Two flat strips, crossed at right angles and each 3 mm thick, form the shaft of a hand-turned machine; this is the one that also holds the shaft in. Distances run forward along the axis from the rear cam's back. The rear cam fills 0 to 3 mm, spacing discs and a journal follow, the front cam fills 7.5 to 10.5 mm and the knob 28.5 to 31.5 mm. All have slots 14.2 by 3.2 mm for this strip; in all but the knob's, crush nubs narrow them to 13.95 by 2.95 mm. A clamp screw, off centre through both cams, lets them go together at one angle only. The other strip interlocks with it from the knob's end, over half of the 31.5 mm. Behind the rear cam a removable cross wedge, 3 mm thick and 4.5 mm high where it enters, must pull the shaft back against the front cam, with 1 mm to draw. The hand puts in up to 0.15 N m. Build rate: 300 a year.

The torque is small: 0.15 N m across a 14 mm tenon is about 11 N. A laser-cut strip of 3 mm plywood carries it. In bare slots its flat sides could turn by 0.2 mm in 14 mm, about 0.8°; the crush nubs take up that play on a 3 mm strip, and the clamp screw keeps one cam from going on a quarter or half turn from the other.

The strip is 14 mm wide where it enters the slots. Between front cam and knob it widens to 19 mm, which gives 2.5 mm shoulders for both to seat on. A 3.2 mm slot, 15.75 mm long and open toward the knob, takes the other strip.

The tail runs 10 mm behind the rear cam. Its eye is 5.5 mm long and reaches 1 mm into the cam, so the wedge bears on the cam and not on the front end of the eye. That leaves 5.5 mm of wood behind the wedge. Two nubs narrow the eye to 2.95 mm and pinch the wedge's faces, so it stays in while the shaft turns. The sheets run from 2.9 to 3.1 mm, and a wedge from the thinnest would pass the nubs with 0.05 mm to spare, held by its taper alone. A strip that thin would be as loose between the nubs in the cams' slots, and the cams could turn a little on it: cut the wedges and both strips from sheets of at least 3 mm.

CAD program (FreeCAD, mm):

```python
"""Upright strip."""

import FreeCAD as App
import Part
from FreeCAD import Vector

PLY = 3  # the sheets are sorted by thickness, 2.9 to 3.1
FIT = 0.2  # a slot is so much wider than its tenon
LEAD_IN = 0.5
SHAFT_W, SHAFT_TENON_W, SHAFT_FREE = 19, 14, 18
NUB_R = 1
NUB_BITE = 0.025
SHIM = 0.5
SHAFT_TAIL = 10  # the upright strip runs on behind the rear cam, for the wedge
WEDGE_H = 4.5
WEDGE_DRAW = 1
REAR_CAM_Z = -2 * SHIM - PLY
FRONT_CAM_Z = PLY + SHIM  # from the journal's rear face, as are REAR_CAM_Z and KNOB_Z
KNOB_Z = FRONT_CAM_Z + PLY + SHAFT_FREE
SHAFT_L = KNOB_Z + PLY - REAR_CAM_Z


def strip_blank(start, lap_from):
    """Along +x from start to the knob's face, with the rear cam's back at 0; the cross lap opens toward x = lap_from."""
    blank = Part.makeBox(SHAFT_L - start, SHAFT_TENON_W, PLY, Vector(start, -SHAFT_TENON_W / 2, 0))
    # Shoulders for the front cam and the knob
    shoulders = Part.makeBox(SHAFT_FREE, SHAFT_W, PLY, Vector(SHAFT_L - PLY - SHAFT_FREE, -SHAFT_W / 2, 0))
    blank = blank.fuse(shoulders).removeSplitter()
    # The lap reaches to the middle
    lap = Part.makeBox(SHAFT_L, PLY + FIT, PLY, Vector(lap_from - SHAFT_L / 2, -(PLY + FIT) / 2, 0))
    blank = blank.cut(lap)
    ends = [
        e for e in blank.Edges
        if abs(e.CenterOfMass.z - PLY / 2) < 1e-3
        and min(abs(e.CenterOfMass.x - start), abs(e.CenterOfMass.x - SHAFT_L)) < 1e-3
    ]
    return blank.makeChamfer(LEAD_IN, ends)


strip = strip_blank(-SHAFT_TAIL, SHAFT_L)

# The wedge's eye reaches into the cam, so that the wedge can draw
eye = Part.makeBox(WEDGE_H + WEDGE_DRAW, PLY + FIT, PLY, Vector(-WEDGE_H, -(PLY + FIT) / 2, 0))
# Two nubs pinch the wedge's faces, so that it stays in while the shaft turns
for side in (-1, 1):
    nub_at = Vector((WEDGE_DRAW - WEDGE_H) / 2, side * (PLY / 2 + NUB_R - NUB_BITE), 0)
    eye = eye.cut(Part.makeCylinder(NUB_R, PLY, nub_at))

result = strip.cut(eye)
Part.show(result)
```
